The base carries everything in a 1U rack fibre frame; 3,000 a year. Sizes in mm: x from middle, y from the closed cover's front face, z from underside.
- Cover, 429 wide, lies at z 42.3 and slides off forwards. Its 1 mm tail, 426.6 wide, underside z 39.6, ends at y 303 and must be held down.
- Cover screw: M3 at x 0, z 8, seat y 2.
- Adapter panel: countersunk M3 at x 0, y 99; brackets: the same at y 101 and 121, z 20.
- Tray: M3 at x ±73, y 210, seat z 5.
- Tail shelf: 3.2 holes at x ±9, z 26, against y 304.
- Cable posts: M4 at y 187, z 24.5; 100 N each.
- Ears, at x ±215: M3 at y 9, z 21.65 and y 19, z 8.15 and 35.15, repeated 119 behind.
- Two 12 mm cables enter behind; 12 cords leave each side before y 91.

One folded sheet can be floor, walls and cover rails at once. I use 1 mm steel DC01, punched on a turret, folded on a brake and powder coated, which needs no press tool of this size.

The side walls end in inward flanges 10 mm wide. The cover lies on them, and its tail runs 0.7 mm below them. A 13 mm lip on the rear wall holds the tail down when closed. The rear wall is only 360 mm wide, so a 34 mm opening stays at each corner for a cable. Two 32 by 4 mm slots per side take its strap.

The front sill is 408 mm wide, to let the brake's punch pass between the flanges, which are 410 mm apart. A 54 by 36 mm window in each wall lets the cords out.

One millimetre holds only two turns of M3, so the ear threads sit in drawn collars, 2.1 mm long in all. Nut and standoffs press into 4.2 mm holes. Two half-shears, 3 mm across, locate the tail shelf.

The model, in FreeCAD:

```python
"""Base."""

import FreeCAD as App
import Part
from FreeCAD import Vector

T = 1
RELIEF, RELIEF_DEPTH = 1, 2.5  # a slit beside each bend that ends inside the blank
CORNER = 3
EDGE_BREAK = 0.2  # base and cover, too large to tumble, are brushed flat before folding
WIDTH, DEPTH, WALL_H = 430, 305, 42.3
HEIGHT = WALL_H + T
SIDE, MID = WIDTH / 2, HEIGHT / 2
FLANGE, FLANGE_Y = 10, 9
REAR_W, REAR_H, LIP = 360, 42.8, 13  # the open corners beside the rear wall are the cable entries
SILL_W, SILL_H, SILL_Y = 408, 14, 2  # narrower, so that the brake's punch passes between the flanges
WINDOW, WINDOW_AT, WINDOW_R = (54, 36), (57, WALL_H / 2), 8
TIE_SLOT, TIE_SLOTS = (32, 4), [(256, 14.5), (256, 24.5)]
TIE_HOLE, TIE_HOLES = 4, [(180, 18), (187, 11)]
EAR_HOLES, EAR_SETBACK = [(9, MID), (19, MID - 13.5), (19, MID + 13.5)], 119
EAR_TAPS = [(y + back, z) for back in (0, EAR_SETBACK) for y, z in EAR_HOLES]
COLLAR_H = 1.1  # tapped M3, inside the wall
PEG_D = 3
PEG_H = 0.5
PEG_X = 9
PEG_DROP = 13
M3 = 3
M4_CLEAR = 4.5
SUNK_HEAD = 5.5
SUNK_HOLE = 4.1
CLINCH_HOLE = 4.2
LIFT_PLAY = 0.7
REST_PLAY = 0.6
STEP = 2 * T + LIFT_PLAY
REST_Z = WALL_H - STEP - REST_PLAY
KNOB_Z = 8
PANEL_Y = 91
FOOT_SCREW = 8
BRACKET_Z, BRACKET_SCREWS = 20, (101, 121)
POST_AT = (187, 24.5)
TRAY_Y = 210
TRAY_SCREWS = 146

X, Y, Z = Vector(1, 0, 0), Vector(0, 1, 0), Vector(0, 0, 1)
INWARD = Vector(-1, 0, 0)  # from the right side wall
FORWARD = Vector(0, -1, 0)  # from the rear wall


def edges_along(part, along):
    """The straight edges that run along one axis."""
    return [
        e for e in part.Edges
        if isinstance(e.Curve, Part.Line) and abs(e.Curve.Direction.dot(along)) > 0.9999
    ]


def edges_at(part, along, across, at):
    """The edges that run along one axis and lie at this place on another."""
    return [e for e in edges_along(part, along) if abs(e.CenterOfMass.dot(across) - at) < 0.01]


def cut_edges(part, shortest):
    """The edges of a thin blank's outline, windows and slots, on both sides of the sheet."""
    rims = [
        f for f in part.Faces
        if isinstance(f.Surface, Part.Plane) and 2 * f.Area < T * f.OuterWire.Length
    ]
    return [
        e for f in rims for e in f.Edges
        if isinstance(e.Curve, Part.Line) and e.Length > shortest
    ]


def prism(points, along):
    """A polygon, extruded."""
    return Part.Face(Part.makePolygon(points + points[:1])).extrude(along)


def sunk_hole(at, inward, hole, mouth, depth):
    """The cutter of a hole with a 90 degree countersink, by diameters."""
    bore = Part.makeCylinder(hole / 2, depth, at, inward)
    return bore.fuse(Part.makeCone(mouth / 2, 0, mouth / 2, at, inward))


# Right half: floor, side wall and flange
half = prism(
    [Vector(x, T, z) for x, z in [
        (0, 0), (SIDE, 0), (SIDE, WALL_H), (SIDE - FLANGE, WALL_H),
        (SIDE - FLANGE, WALL_H - T), (SIDE - T, WALL_H - T), (SIDE - T, T), (0, T),
    ]],
    Y * (DEPTH - T),
)
half = half.makeFillet(T, edges_at(half, Y, X, SIDE - T))
half = half.makeFillet(2 * T, edges_at(half, Y, X, SIDE))
half = half.cut(
    Part.makeBox(FLANGE, FLANGE_Y, RELIEF_DEPTH, Vector(SIDE - FLANGE, 0, WALL_H - RELIEF_DEPTH))
)
half = half.makeFillet(CORNER, edges_at(half, Z, X, SIDE - FLANGE))
nose = prism(  # the wall's nose stays flat, and stops the cover
    [Vector(SIDE, y, z) for y, z in [
        (2 * T, WALL_H), (FLANGE_Y - RELIEF, WALL_H), (FLANGE_Y - RELIEF, WALL_H - RELIEF_DEPTH),
        (T, WALL_H - RELIEF_DEPTH), (T, WALL_H - T),
    ]],
    INWARD * T,
)
half = half.fuse(nose)

# Front sill and rear wall with its lip, each between reliefs
half = half.cut(Part.makeBox(SILL_W / 2 + RELIEF, SILL_Y + RELIEF_DEPTH, T))
half = half.cut(
    Part.makeBox(REAR_W / 2 + RELIEF, RELIEF_DEPTH, T, Vector(0, DEPTH - RELIEF_DEPTH, 0))
)
sill = prism(
    [Vector(-SILL_W / 2, y, z) for y, z in [
        (SILL_Y + RELIEF_DEPTH, 0), (SILL_Y, 0), (SILL_Y, SILL_H),
        (SILL_Y + T, SILL_H), (SILL_Y + T, T), (SILL_Y + RELIEF_DEPTH, T),
    ]],
    X * SILL_W,
)
sill = sill.makeFillet(T, [min(edges_at(sill, X, Z, T), key=lambda e: e.CenterOfMass.y)])
sill = sill.makeFillet(2 * T, [min(edges_at(sill, X, Z, 0), key=lambda e: e.CenterOfMass.y)])
sill = sill.makeFillet(CORNER, edges_at(sill, Y, Z, SILL_H))
rear = prism(
    [Vector(-REAR_W / 2, y, z) for y, z in [
        (DEPTH - RELIEF_DEPTH, 0), (DEPTH, 0), (DEPTH, REAR_H), (DEPTH - LIP, REAR_H),
        (DEPTH - LIP, REAR_H - T), (DEPTH - T, REAR_H - T), (DEPTH - T, T), (DEPTH - RELIEF_DEPTH, T),
    ]],
    X * REAR_W,
)
rear = rear.makeFillet(T, edges_at(rear, X, Y, DEPTH - T))
rear = rear.makeFillet(2 * T, edges_at(rear, X, Y, DEPTH))
rear = rear.makeFillet(CORNER, edges_at(rear, Z, Y, DEPTH - LIP))

# Side wall: cord window, tie slots, tapped collars for the ear, screw holes
half = half.multiFuse([
    Part.makeCylinder((M3 + T) / 2, COLLAR_H, Vector(SIDE - T, y, z), INWARD) for y, z in EAR_TAPS
])
holes = [(y, z, M3, T + COLLAR_H) for y, z in EAR_TAPS]
holes += [(y, z, TIE_HOLE, T) for y, z in TIE_HOLES]
holes += [(POST_AT[0], POST_AT[1], M4_CLEAR, T)]
for y, z, hole, depth in holes:
    mouth = hole + 2 * EDGE_BREAK  # the holes' outer mouths
    half = half.cut(sunk_hole(Vector(SIDE, y, z), INWARD, hole, mouth, depth))
window = Part.makeBox(
    T, WINDOW[0], WINDOW[1],
    Vector(SIDE - T, WINDOW_AT[0] - WINDOW[0] / 2, WINDOW_AT[1] - WINDOW[1] / 2),
)
window = window.makeFillet(WINDOW_R, edges_along(window, X))
half = half.cut(window)
slot_r = TIE_SLOT[1] / 2
slot_run = TIE_SLOT[0] / 2 - slot_r
for y, z in TIE_SLOTS:
    a = Vector(SIDE, y - slot_run, z - slot_r)
    b = Vector(SIDE, y + slot_run, z - slot_r)
    c = Vector(SIDE, y + slot_run, z + slot_r)
    d = Vector(SIDE, y - slot_run, z + slot_r)
    outline = Part.Wire([
        Part.LineSegment(a, b).toShape(),
        Part.Arc(b, Vector(SIDE, y + slot_run + slot_r, z), c).toShape(),
        Part.LineSegment(c, d).toShape(),
        Part.Arc(d, Vector(SIDE, y - slot_run - slot_r, z), a).toShape(),
    ])
    half = half.cut(Part.Face(outline).extrude(INWARD * T))
for y in BRACKET_SCREWS:
    half = half.cut(sunk_hole(Vector(SIDE, y, BRACKET_Z), INWARD, SUNK_HOLE, SUNK_HEAD, T))
base = half.multiFuse([half.mirror(Vector(0, 0, 0), X), sill, rear])

# Seats of the two standoffs and the clinch nut
for x in (-TRAY_SCREWS / 2, TRAY_SCREWS / 2):
    base = base.cut(Part.makeCylinder(CLINCH_HOLE / 2, T, Vector(x, TRAY_Y, 0), Z))
base = base.cut(Part.makeCylinder(CLINCH_HOLE / 2, T, Vector(0, SILL_Y, KNOB_Z), Y))

# The panel's middle screw, and the pegs for the tail shelf
base = base.cut(sunk_hole(Vector(0, PANEL_Y + FOOT_SCREW, 0), Z, SUNK_HOLE, SUNK_HEAD, T))
for x in (-PEG_X, PEG_X):
    peg_z = REST_Z - PEG_DROP
    base = base.fuse(Part.makeCylinder(PEG_D / 2, PEG_H, Vector(x, DEPTH - T, peg_z), FORWARD))
    base = base.cut(Part.makeCylinder(PEG_D / 2, PEG_H, Vector(x, DEPTH, peg_z), FORWARD))
base = base.removeSplitter()
base = base.makeChamfer(EDGE_BREAK, cut_edges(base, T + EDGE_BREAK))

result = base
Part.show(result)
```
